- Joins two folding propeller blades to a drone's motor.
- Datum: the motor's flat boss, 38 mm across, on the shaft axis. It has four M4 threads at (±10, ±10), 5 mm usable, and a central shaft head 19.94 mm across and 3 mm high.
- The blades turn on steel sleeves at x = ±35, standing on this part 14 mm above the boss. Each sleeve has a 9.97 mm end, 2.9 mm long, below a 15.9 mm shoulder. An M6 bolt through it must be held here.
- A strap joins the sleeves' tops and takes about half the pull.
- This part's share is 2.5 kN outward at each sleeve at 4,500 rpm; lift adds 110 N a blade.
- Folded blades sweep over the middle, just above the sleeves' feet.
- Spray and sun. 2,000 a year.

The pull runs straight from one sleeve to the other, so the hub is a bar, 26 mm wide, with round ends and a 38 mm disc in the middle to match the boss. It is milled from 6061-T6, nearly all from the top in one setting, which keeps the pivots true to the centre bore. Then the grip is faced off.

The ends are 14 mm high. Each has a 10 mm seat, 3 mm deep, for the sleeve and 11 mm of M6 thread below it. Between them the bar drops to a 7 mm web, so the M4 heads end 3 mm below the sleeves' shoulders and clear the blades. A 20 mm bore centres the hub on the shaft head.

The weakest section, beside the screw holes, is about 116 mm². It sees 22 MPa of direct pull. The pull acts 9 mm above the web's middle, which adds up to 165 MPa if the boss gives no support. Yield is 276 MPa. Lift adds more bending, so a spin test must confirm it.

The part in build123d (millimetres):

```python
"""Blade hub."""

from build123d import *

CLEAR = {3: 3.4, 4: 4.5, 5: 5.5, 6: 6.6}  # clearance holes, ISO 273 medium
BELL_BOSS = (38, 48)
SHAFT_HEAD = (20, 3)
PIVOT_X = 35
PIVOT_D = 10
PIVOT_PILOT = 3
HUB_WIDTH, HUB_HEIGHT, HUB_WEB = 26, 14, 7
HUB_PAD_X, HUB_SCREW = 21, 10
BASE = (Align.CENTER, Align.CENTER, Align.MIN)
HANG = (Align.CENTER, Align.CENTER, Align.MAX)
UP = (0, 0, 1)


def both(points):
    """Points of the right side, and their mirror images."""
    return [(side * p[0], *p[1:]) for side in (1, -1) for p in points]


def four(x, y, centre=(0, 0)):
    return [(centre[0] + a * x, centre[1] + b * y) for a, b in ((1, 1), (-1, 1), (-1, -1), (1, -1))]


def hub_plan():
    with BuildSketch(mode=Mode.PRIVATE) as plan:
        SlotCenterToCenter(2 * PIVOT_X, HUB_WIDTH)
        Circle(BELL_BOSS[0] / 2)
        fillet(plan.vertices().filter_by(lambda v: abs(v.X) < HUB_PAD_X and abs(v.Y) > 1), 8)
    return plan.face()


with BuildPart() as hub:
    extrude(hub_plan(), HUB_HEIGHT, UP)
    with Locations((0, 0, HUB_WEB)):
        Box(2 * HUB_PAD_X, 2 * BELL_BOSS[0], HUB_HEIGHT, align=BASE, mode=Mode.SUBTRACT)
    Hole(SHAFT_HEAD[0] / 2)
    with Locations(*four(HUB_SCREW, HUB_SCREW)):
        Hole(CLEAR[4] / 2)
    with Locations(*both([(PIVOT_X, 0)])):
        Hole(6 / 2)  # M6
    with Locations(*both([(PIVOT_X, 0, HUB_HEIGHT)])):
        Cylinder(PIVOT_D / 2, PIVOT_PILOT, align=HANG, mode=Mode.SUBTRACT)

result = hub.part
```
